A cart's deck is thin sheet with a folded lip at each end. A bar behind each lip must stiffen that edge and carry an emergency-stop post, which users shift sideways to suit their load.

Datum: sheet's underside, on the centre line.
- Two deck rails, 25 mm square, end 20.5 mm short of the lip's inner face, at x ±165; each has an M5 thread in its end, 10 mm below the datum. The screws come through the lip; shims fill what room remains.
- The lip's inside bend radius is 1.5; its lower edge is 19.5 below the datum.
- The post's foot bolts up from below with two M5, 28 apart, and must shift at least 100 mm either way.
- A slap of 200 N lands 34 mm ahead of the bar; a crate edge puts 245 N on its middle.
- Damp air. 60 a year.

I take 20 mm square 6061-T6 bar, sawn to 355 mm, which spans both deck rails. With a 0.5 mm shim it fills the 20.5 mm gap. It also reaches 0.5 mm below the lip, so the post's foot bears on the bar and not on the sheet's edge.

Ten M5 threads at a pitch of 28 run along the underside. Any two neighbours take the foot, which gives nine places out to 112 mm either side. The slap tips the foot about the bar's rear edge: 200 x 54 / 10 = 1,080 N, shared by two screws in 11 mm of thread.

The crate edge gives 245 x 330 / 4 = 20 N m, about 20 MPa with the threads allowed for. A 2 mm step along the top front edge clears the lip's bend. Plain 5.5 mm cross holes at x ±165 let the long screws reach the deck rails.

The model, in build123d:

```python
"""End rail. Lies behind the deck's lip, across the ends of the long rails, and carries the stop post; its top is z = 0."""

from build123d import *

LEFT, RIGHT = SIDES = (1, -1)
DOWN = (0, 0, -1)
FRONT = (0, -1, 0)
HANGING = (Align.CENTER, Align.CENTER, Align.MAX)
PITCH = {2.5: 0.45, 3: 0.5, 4: 0.7, 5: 0.8, 6: 1, 8: 1.25}
CLEAR = {2.5: 2.7, 3: 3.4, 4: 4.5, 5: 5.5, 6: 6.6, 8: 9}
TAP_DRILL = {3: 2.5, 4: 3.3, 5: 4.2, 6: 5, 8: 6.8}
RAIL = 25
RAIL_X = 165
RAIL_RELIEF = 2
END_RAIL = 20
END_REACH = RAIL_X + RAIL / 2
STATIONS, STATION_PITCH, STATION_THREAD = 10, 28, 13  # the post screws to any two neighbours under either end rail


def seat(at, facing):
    """Where a screw's head bears or a fitting sits: z points out of the work."""
    return Location(Plane(at, z_dir=facing))


def seats(spots, facing):
    return [seat(at, facing) for at in spots]


def both(spots, facing):
    """The seats of the left side, then their mirror images on the right."""
    return [seat((side * x, y, z), (side * facing[0], *facing[1:])) for side in SIDES for x, y, z in spots]


END_RAIL_HOLES = both([(RAIL_X, -END_RAIL / 2, -END_RAIL / 2)], FRONT)
STATION_THREADS = seats([((k - (STATIONS - 1) / 2) * STATION_PITCH, 0, -END_RAIL) for k in range(STATIONS)], DOWN)


def bore(places, d, depth, start=0):
    """Holes from start to depth below each seat."""
    with Locations(*[place * Pos(0, 0, -start) for place in places]):
        Cylinder(d / 2, depth - start, align=HANGING, mode=Mode.SUBTRACT)


def tapped(places, d, depth, start=0):
    """Blind threads; the drill goes three pitches further."""
    core, floor = TAP_DRILL[d] / 2, depth + 3 * PITCH[d]
    bore(places, d, depth, start)
    bore(places, 2 * core, floor, start)
    with Locations(*[place * Pos(0, 0, -floor) for place in places]):
        Cone(0, core, 0.6 * core, align=HANGING, mode=Mode.SUBTRACT)


with BuildPart() as rail:
    Box(2 * END_REACH, END_RAIL, END_RAIL, align=HANGING)
    with Locations((0, -END_RAIL / 2, 0)):
        Box(2 * END_REACH, 2 * RAIL_RELIEF, 2 * RAIL_RELIEF, mode=Mode.SUBTRACT)  # clears the bend of the deck's lip
    bore(END_RAIL_HOLES, CLEAR[5], END_RAIL)
    tapped(STATION_THREADS, 5, STATION_THREAD)

result = rail.part
```
